- Four equal links form a diamond-shaped scissor that opens and closes as a toy's carriage rises.
- The diamond's lower corner is a fixed pin. Its upper corner moves almost straight away from it: 64.5 mm between centres at the bottom of the stroke, 109.5 mm at the top.
- All pins are 5 mm dowels, and every joint must turn freely.
- The links lie in two layers, each 3 mm thick with 0.2 mm between them.
- The diamond must never pull straight, or it could lock.
- Jammed by a child, the scissor can be loaded with 25 N between its upper and lower corners.
- Used dry, indoors.
- 80,000 a year.

At full stretch two links in line must span 109.5 mm, so anything at or below 54.8 mm between holes would pull straight. I choose 68.5 mm. The links then stand 37 degrees from the line between the end pins at the top, and 62 degrees at the bottom: a clear movement, well away from locking. Longer links would only push the side corners further out.

The worst load comes at the bottom, where the links lie flattest. Each side of the diamond takes 12.5 N, so a link carries 12.5 / cos 62° = 27 N. In a bar 9 mm wide and 3 mm thick that is 1 MPa, and the 3.2 mm step between the layers adds about 27 x 1.6 / (9 x 9 / 6) = 3 MPa of bending.

The eyes are 17 mm across, with 5.8 mm of wood round each 5.4 mm hole, so the pins do not split them. Small fillets blend eye and bar.

Routed plywood fills the 3 mm layers exactly, with the grain along the link.

The part in build123d (millimetres):

```python
"""Short link."""

from build123d import *

PLY = 3
GLUED_HOLE = 5.1
RUNNING_HOLE = 5.4
PUSH_HOLE = 4.9  # for pieces pushed on dry; the link has no such hole
LINK_EYE = 17
LINK_WIDTH = 9
SHORT_LINK = 68.5


def plate(shape, cuts=(), running=(), glued=(), pushed=()):
    """A plywood piece: its outline, less its slots and windows, with its drilled holes."""
    with BuildPart() as piece:
        with BuildSketch():
            add(shape)
            for cut in cuts:
                add(cut, mode=Mode.SUBTRACT)
        extrude(amount=PLY, dir=(0, 0, 1))
        for places, diameter in ((running, RUNNING_HOLE), (glued, GLUED_HOLE), (pushed, PUSH_HOLE)):
            if places:
                with Locations(*places):
                    Hole(diameter / 2)
    return piece.part


length = SHORT_LINK

eyes = [(0, 0), (length, 0)]
with BuildSketch() as shape:
    with Locations(*eyes):
        Circle(LINK_EYE / 2)
    Rectangle(length, LINK_WIDTH, align=(Align.MIN, Align.CENTER))
    fillet(shape.vertices().filter_by(lambda v: abs(v.Y) > 1), 2)

result = plate(shape.sketch, running=eyes)
```
